This part hangs a gearmotor under the frame plate of a robot car, one at each corner. The gearmotor's nose points forward at two corners and back at the others; I want one part for all four, so 40,000 a year.

Take as datum the line where the plate's underside meets the gearbox's inner face, at the middle of the gearbox screws.

- **Gearbox:** two M3 screws, 7.25 and 24.75 mm below the datum.
- **Plate:** slots for M3, 3.2 x 7.3 mm. One is centred 9 mm inboard and runs inboard. Two are centred 16 mm inboard and 7 mm to either side, and run lengthwise.
- **Keep clear of:** 4.7 mm screw heads under the plate, 10 mm inboard and 14 mm to either side; and a strap on the gearmotor's inner face, which starts 10.8 mm from the datum toward its tail. Stay less than 34 mm below the plate.

The wheel's middle is 36.5 mm outboard and 20.5 mm toward the gearmotor's nose. At worst the floor, 49.5 mm down, pushes it up with 6.8 N and sideways with 5.4 N. Dry indoor use; the car may fall off a table.

Bending decides this part, and in a fall it should bend rather than snap. I choose an L in 1.52 mm DC01 steel, pierced and bent in a progressive die, then painted.

It is 20 mm wide, which leaves 1.6 mm to the neighbouring screw heads and 0.8 mm to the strap, and symmetrical about its middle, so it fits every corner. The leg is 28.5 mm long and keeps 2.1 mm of steel below the lower gearbox hole. The foot reaches 20 mm inboard. It has three screw holes: one at 11 mm, and two at 16 mm, 6 mm to either side. All holes are 3.2 mm. The upper leg hole starts 2.6 mm below the bend; a hole pierced before bending needs about 2.3 mm, 1.5 times the sheet, to stay round. A spare pair in the foot at 6 mm would start only 1.4 mm from the bend and meet no slot in the plate, so I leave it out.

The worst moment, if the foot's inner pair of screws took it all, is 6.8 x 52.5 + 5.4 x 49 = 622 N mm. On the foot's weakest section, across that pair's holes, 5.2 mm³, that is at most 119 MPa in bending, against a yield of 140 MPa; the 20.5 mm offset adds about 13 MPa of shear.

The model, in FreeCAD:

```python
"""Bracket."""

import FreeCAD as App
import Part
from FreeCAD import Vector

SHEET, BEND_R = 1.52, 1.5
BRACKET_W, FOOT_L, LEG_L, BRACKET_CORNER, BRACKET_HOLE = 20, 20, 28.5, 3.5, 3.2  # the leg has the TT gearbox's two M3 holes
FOOT_MIDDLE, FOOT_PITCH_X, FOOT_PITCH_Y = 11, 5, 12  # every hole starts at least 1.5 x SHEET from the bend
AXLE_DROP = 16  # from the plate's underside
MOUNT_PITCH = 17.5


def both_sides(x, y):
    return (x, y), (x, -y)


def edges_at(shape, x, z):
    return [e for e in shape.Edges if abs(e.CenterOfMass.x - x) < 1e-4 and abs(e.CenterOfMass.z - z) < 1e-4]


FOOT_HOLES = [(-FOOT_MIDDLE, 0), *both_sides(-FOOT_MIDDLE - FOOT_PITCH_X, FOOT_PITCH_Y / 2)]
LEG_HOLES = [AXLE_DROP - MOUNT_PITCH / 2, AXLE_DROP + MOUNT_PITCH / 2]

section = [(0, 0), (-FOOT_L, 0), (-FOOT_L, -SHEET), (-SHEET, -SHEET), (-SHEET, -LEG_L), (0, -LEG_L), (0, 0)]
profile = Part.makePolygon([Vector(x, BRACKET_W / 2, z) for x, z in section])
bracket = Part.Face(profile).extrude(Vector(0, -BRACKET_W, 0))

bracket = bracket.makeFillet(BEND_R, edges_at(bracket, -SHEET, -SHEET))
bracket = bracket.makeFillet(BEND_R + SHEET, edges_at(bracket, 0, 0))
bracket = bracket.makeFillet(
    BRACKET_CORNER,
    edges_at(bracket, -FOOT_L, -SHEET / 2) + edges_at(bracket, -SHEET / 2, -LEG_L),
)

holes = [Part.makeCylinder(BRACKET_HOLE / 2, SHEET + 2, Vector(x, y, -SHEET - 1)) for x, y in FOOT_HOLES]
holes += [
    Part.makeCylinder(BRACKET_HOLE / 2, SHEET + 2, Vector(-SHEET - 1, 0, -drop), Vector(1, 0, 0))
    for drop in LEG_HOLES
]

result = bracket.cut(holes)
Part.show(result)
```
